Loose cases on a pallet can slide back towards the mast of a stacker, and this guard on the fork carriage stops them. It stands on the top edge of the carriage's front plate, which is 700 mm wide and 40 mm thick, and should reach at least 280 mm above that edge. Cases may lean on its top with 1 kN. The mast's front stands 118 mm behind the plate. A cross bar of the carriage, 460 mm wide and centred, stands above the plate and flush with it, from 108 to 188 mm above that edge. The guard rides up and down with the forks, indoors; 300 a year.

A plain hoop is enough to hold back cases, because the carriage's cross bar stands in its opening of 680 x 310 mm, and it keeps weight off the lift. The gaps left are 108 mm below the bar, 122 mm above it and 110 mm at each side. Flat or narrow cases that fit these gaps can still slip through, so they must be wrapped to the pallet. I bend it from one length of 40 x 10 flat bar in S235, with its two ends welded to the plate's top edge.

The bar's 40 mm lies front to back. That matches the plate's thickness, so both faces lie flush, and it sets the strong direction against the load. With 1 kN at the top, 320 mm up, the two legs see 1,000 x 320 / (2 x 2,667) = 60 MPa. Turned the other way, the same bar would see four times that and yield.

Bending is then about the thin side, which is the easy way. The inner radius of 80 mm is eight times the thickness and leaves no sharp corners to catch wrapping film. The hoop is 700 mm wide outside, flush with the plate.

The model, in build123d:

```python
"""Backrest."""

import math
from build123d import *

Z = Vector(0, 0, 1)
APRON_T = 40
APRON_X = 350
BACKREST_T, BACKREST_H, BACKREST_R = 10, 315, 85


def outline(points, inset=0):
    """A face through (u, v) or (u, v, radius) corners, drawn in by inset."""
    area = sum(a[0] * b[1] - a[1] * b[0] for a, b in zip(points, points[1:] + points[:1]))
    with BuildSketch() as sketch:
        Polygon(*[p[:2] for p in (points if area > 0 else points[::-1])], align=None)
        for u, v, radius in (p for p in points if len(p) > 2):
            fillet(sketch.vertices().sort_by_distance((u, v, 0))[0], radius)
        if inset:
            offset(amount=-inset, kind=Kind.INTERSECTION)
    return sketch.sketch


def strip(points, thickness):
    """The section of a bent sheet whose metal lies to the left of the line through the points."""
    ways = [(Vector(b[:2]) - Vector(a[:2])).normalized() for a, b in zip(points, points[1:])]
    other = []
    for p, before, after in zip(points, ways[:1] + ways, ways + ways[-1:]):
        q = Vector(p[:2]) + Z.cross(before + after) * (thickness / (1 + before.dot(after)))
        other.append((q.X, q.Y, *[r - math.copysign(thickness, before.cross(after).Z) for r in p[2:]]))
    return outline(points + other[::-1])


top, r = BACKREST_H + BACKREST_T / 2, BACKREST_R + BACKREST_T / 2
with BuildPart() as hoop:
    extrude(Plane.XZ * strip([(APRON_X, 0), (APRON_X, top, r), (-APRON_X, top, r), (-APRON_X, 0)], BACKREST_T), APRON_T / 2, both=True)

result = hoop.part
```
